A powered elbow brace has hard limits to its motion. Each limit is a loose pin, which a fitter moves by hand between holes; 20 are needed a year.
- The hole is 4 mm, straight through a floor 4.1 mm thick. Take the floor's upper face as zero.
- A lid lies 3.7 mm above the floor and must keep the pin in.
- Below the floor a moving dog strikes the pin from the side, between 4.4 mm down and the pin's end. A turning ring passes 7.1 mm down and must not be touched.
- Beside the hole, 3.8 mm from its centre, stands a wall.
- The dog's force is 625 N when the wearer pushes, and up to 1,030 N when it arrives at full speed.
- Greased surroundings, no sweat.

Side load on a short, thin pin decides the material: 42CrMo4, bought toughened, so that nothing is hardened after turning. The pin is turned and parted off in one chucking, then blackened.

The shank is 3.98 mm, which slips into the 4 mm hole by hand. It reaches 6.8 mm down and clears the ring by 0.3 mm. At 1,030 N, with the force in the middle of the contact, 1.5 mm below the floor, bending is 1,030 × 1.5 / 6.2 mm³ = 250 MPa. If only the tip carried it, that would be 450 MPa, still within toughened steel.

The head is 6 mm across, so it cannot fall through and can be gripped. At 3.5 mm high it leaves 0.2 mm under the lid: the pin cannot climb out, and needs no thread or clip. A 0.3 mm chamfer finds the hole.

CAD program (CadQuery, mm):

```python
"""Stop pin."""

import cadquery as cq

LID_SKIN = 1.2
Z_FLOOR = -4.9
LEAD_IN = 0.3
Z_RACE = -15
CLAMP_T = 3
Z_CLAMP = Z_RACE + CLAMP_T
STOP_D = 3.98
STOP_HEAD = 6
Z_STOP_HEAD, Z_BLOCK = -LID_SKIN - 0.2, Z_CLAMP + 0.3  # the lid keeps the pins in


def turned(*corners):
    """A solid of revolution about z, from the corners (diameter, z) of its section."""
    return (
        cq.Workplane("XZ")
        .polyline([(d / 2, z) for d, z in corners])
        .close()
        .revolve(360, (0, 0, 0), (0, 1, 0))
    )


low = Z_BLOCK - Z_FLOOR
pin = turned(
    (0, low),
    (STOP_D - 2 * LEAD_IN, low),
    (STOP_D, low + LEAD_IN),
    (STOP_D, 0),
    (STOP_HEAD, 0),
    (STOP_HEAD, Z_STOP_HEAD - Z_FLOOR),
    (0, Z_STOP_HEAD - Z_FLOOR),
)

result = pin
```
